- Carries a small camera ahead of a field rover; the camera's holder slides on it and is clamped by hand.
- Datum: the boom's root end, which stands against a stop.
- Supports: bores of 12.3 mm, from 0 to about 23 mm and from 139 to 154 mm. Two M3 screws in the front one press on the boom obliquely from above, at 144 mm, and keep it from sliding out or turning.
- The camera's holder has the same bore. In use its front face is at 292.5 mm, and it should be able to go some 15 mm further forward.
- A 2.9 mm tapping screw, put in from below at 193.4 mm, has to stop the holder sliding back into a spray nozzle.
- Knock: 50 N, 5 mm from the free end, downward or sideways.
- Outdoors, in spray and mud.
- One a year.

Three bores of 12.3 mm ask for a round bar or tube of 12 mm. I take drawn tube in aluminium 6061-T6, which doesn't rust and slides well in the holder. Sawn to 311 mm, it leaves 18.5 mm ahead of the holder for adjustment.

The wall follows from the knock. 50 N acts 152 mm beyond the front support, so the moment is 7.6 N m. A 1 mm wall has a section modulus of 88 mm³ and sees 87 MPa, against a yield of about 275 MPa. The tip gives by about 3 mm, since the tube also bends between its supports.

The only hole is a 2.2 mm pilot through the lower wall at 193.4 mm. The moment there has fallen to 5.6 N m, or 64 MPa. Even three times that at the hole's edge stays below yield, and for a sideways knock the hole lies on the neutral line.

The model, in CadQuery:

```python
"""Boom. From its root at z = 0, with y up; the hole underneath takes the screw that stops the camera's holder, here called yoke.

BOOM_TIP, BOOM_ROOT, CAMERA_Y and SLIDE_STOP_Y count from a point 18 mm ahead of the root, and are negative toward the free end.
"""

import cadquery as cq

BOOM_TIP = -293
BOOM_ROOT = 18
TUBE_D, TUBE_WALL, TUBE_BORE = 12, 1, 12.3
CAMERA_Y = -267
YOKE_T = 15
SLEEVE_L = 25
SLIDE_RANGE = (-60, 68)
SLEEVE_SLOPE = ((-14, -9), (0, 8))  # the sleeve's slanted end, from its rear
SLEEVE_LIP = YOKE_T / 2 + SLEEVE_L + SLEEVE_SLOPE[0][0] * (SLEEVE_SLOPE[1][1] + TUBE_BORE / 2) / (SLEEVE_SLOPE[1][1] - SLEEVE_SLOPE[0][1])
SLIDE_STOP_Y, SLIDE_STOP_PILOT = CAMERA_Y + SLIDE_RANGE[1] + SLEEVE_LIP + 2.75, 2.2


boom = (
    cq.Workplane("XY")
    .circle(TUBE_D / 2)
    .circle(TUBE_D / 2 - TUBE_WALL)
    .extrude(BOOM_ROOT - BOOM_TIP)
)
boom = boom.cut(
    cq.Workplane("XZ")
    .center(0, BOOM_ROOT - SLIDE_STOP_Y)
    .circle(SLIDE_STOP_PILOT / 2)
    .extrude(TUBE_D)
)

result = boom
```
